Two of these stand upright, 20 mm apart, at the nose of a racing quadcopter; they hold its camera and the front of its roof, and 600 are needed a year. With y measured rearward from the craft's centre and z up from the ground on which it stands without its battery, each slides rearward onto two horizontal plates, one at z 2.0 to 4.5 with a notch ending at y −54.5 and one at z 4.5 to 7.5 with a notch ending at y −25, both notches 1.6 mm wide, and it must not lift out of them. An M2 screw at z 20.7 clamps the camera at any tilt, anywhere from y −42.7 to −34.3; an M3 screw at y −24.7, z 38.6 carries the roof, which may push down with 25 N in a crash; and a battery passes below the rear notch with its top at z 0.5.

Notches 1.6 mm wide call for a 1.5 mm plate. I drill and rout it from phenolic laminate, and being flat, one outline serves both sides.

The fin has a matching notch for each horizontal plate, with a hook below it. The rear hook reaches 4 mm under its plate and the front one 3.5 mm, so the fin can only leave forward. The rear hook's underside is at z 2.6, which keeps it 2.1 mm clear of the battery. That leaves the hook under 1.9 mm deep, and the front one is under 1.7 mm; these two are the first places I would expect a crash to break.

Holes of 1.2 mm relieve the notch corners, so the plates seat fully. The notches are only 0.05 mm higher than the plates are thick, and sheet varies by more than that, so I measure the plates first and set the cutter's offset to them. A slot 10.5 x 2.2 mm gives the camera screw its travel, and the M3 screw gets a 3.2 mm hole. Between the two feet the plate is cut away in an arch to save weight.

The model, in OpenSCAD:

```openscad
// Front fin, lying flat: its x is the craft's y, and its y the craft's z.

$fn = 180;

BASE_T = 3;
BRACE_T = 2.5;
CAGE_T = 1.5;
BRACE_Z = 2;  // underside of the front plate, above the ground
BASE_Z = BRACE_Z + BRACE_T;
DECK_Z = BASE_Z + BASE_T;
M2_HOLE = 2.2;
M3_HOLE = 3.2;
NOTCH_PLAY = 0.05;
RELIEF_D = 1.2;  // drilled into the square corners of notches
RELIEF_IN = 0.35;
HOOK_RELIEF = [0.25, 0.5];  // these bite into the notch's root, and leave the hook's neck
FRONT_POST_Y = -24.7;
POST_Z = 38.6;
NOSE_LAP_Y = -54.5;  // roots of the half-lap joints
HEEL_LAP_Y = -25;
FIN_BACK = [[-21.2, 42.3, 3.3], [-21.2, 35, 3.3], [-31, 33.8, 5], [-33, 28.5, 4], [-28.6, 23, 5], [-27.8, 15, 3], [-22, 11.2, 2]];
HEEL_TIP_Y = -21;  // the hook under the base plate
HEEL_Z = 2.6;
FIN_ARCH = [[HEEL_TIP_Y, HEEL_Z, 1], [-29, HEEL_Z, 2], [-31.3, 15, 7.5], [-50.8, 15, 6.5], [-50, 6.8, 0.8], [-48.8, 6.3, 0.4]];
FIN_NOSE = [[-51, 0.3, 0.5], [-59.8, 0.3, 2.5], [-60.3, 11, 3], [-55.6, 14.3, 3], [-49.6, 40.6, 32.5]];
CAMERA_SLOT_Y = -38.5;
CAMERA_SLOT_L = 10.5;
CAMERA_Z = 20.7;
eps = 0.01;

function xy(corner) = [corner[0], corner[1]];
function unit(v) = v / norm(v);

// The points of one corner's arc, between the corners before and after it.
function corner_arc(before, corner, after) =
    let (
        here = xy(corner),
        radius = corner[2],
        from = unit(here - xy(before)),
        on = unit(xy(after) - here),
        turn = atan2(cross(from, on), from * on),
        side = sign(turn),
        heading = atan2(from[1], from[0]),
        start = here - from * radius * tan(abs(turn) / 2),
        centre = start + side * radius * [-from[1], from[0]],
        steps = max(2, ceil($fn * abs(turn) / 360))
    )
    radius == 0 ? [here] : [
        for (i = [0 : steps])
            let (a = heading + turn * i / steps)
            centre + side * radius * [sin(a), -cos(a)]
    ];

// A face from its corners [x, y, radius].
module rounded(corners) {
    n = len(corners);
    polygon([
        for (k = [0 : n - 1])
            each corner_arc(corners[(k + n - 1) % n], corners[k], corners[(k + 1) % n])
    ]);
}

FRONT_FIN_RELIEFS = [
    for (lap = [[NOSE_LAP_Y, BRACE_Z, BASE_Z], [HEEL_LAP_Y, BASE_Z, DECK_Z]])
        each [
            [lap[0] + HOOK_RELIEF[0], lap[1] - NOTCH_PLAY + HOOK_RELIEF[1]],
            [lap[0] + RELIEF_IN, lap[2] - RELIEF_IN]
        ]
];

module front_fin_outline() {
    heel = [
        [FIN_BACK[len(FIN_BACK) - 1][0], DECK_Z, 0],
        [HEEL_LAP_Y, DECK_Z, 0],
        [HEEL_LAP_Y, BASE_Z - NOTCH_PLAY, 0],
        [HEEL_TIP_Y, BASE_Z - NOTCH_PLAY, 0.5]
    ];
    nose = [
        [FIN_ARCH[len(FIN_ARCH) - 1][0], BASE_Z, 0],
        [NOSE_LAP_Y, BASE_Z, 0],
        [NOSE_LAP_Y, BRACE_Z - NOTCH_PLAY, 0],
        [FIN_NOSE[0][0], BRACE_Z - NOTCH_PLAY, 0.3]
    ];
    rounded(concat(FIN_BACK, heel, FIN_ARCH, nose, FIN_NOSE));
}

module camera_slot() {
    translate([CAMERA_SLOT_Y, CAMERA_Z])
        hull()
            for (side = [-1, 1])
                translate([side * (CAMERA_SLOT_L - M2_HOLE) / 2, 0])
                    circle(d = M2_HOLE);
}

module fin() {
    difference() {
        linear_extrude(CAGE_T)
            front_fin_outline();
        translate([0, 0, -eps])
            linear_extrude(CAGE_T + 2 * eps) {
                camera_slot();
                translate([FRONT_POST_Y, POST_Z])
                    circle(d = M3_HOLE);
                for (at = FRONT_FIN_RELIEFS)
                    translate(at)
                        circle(d = RELIEF_D);
            }
    }
}

fin();
```
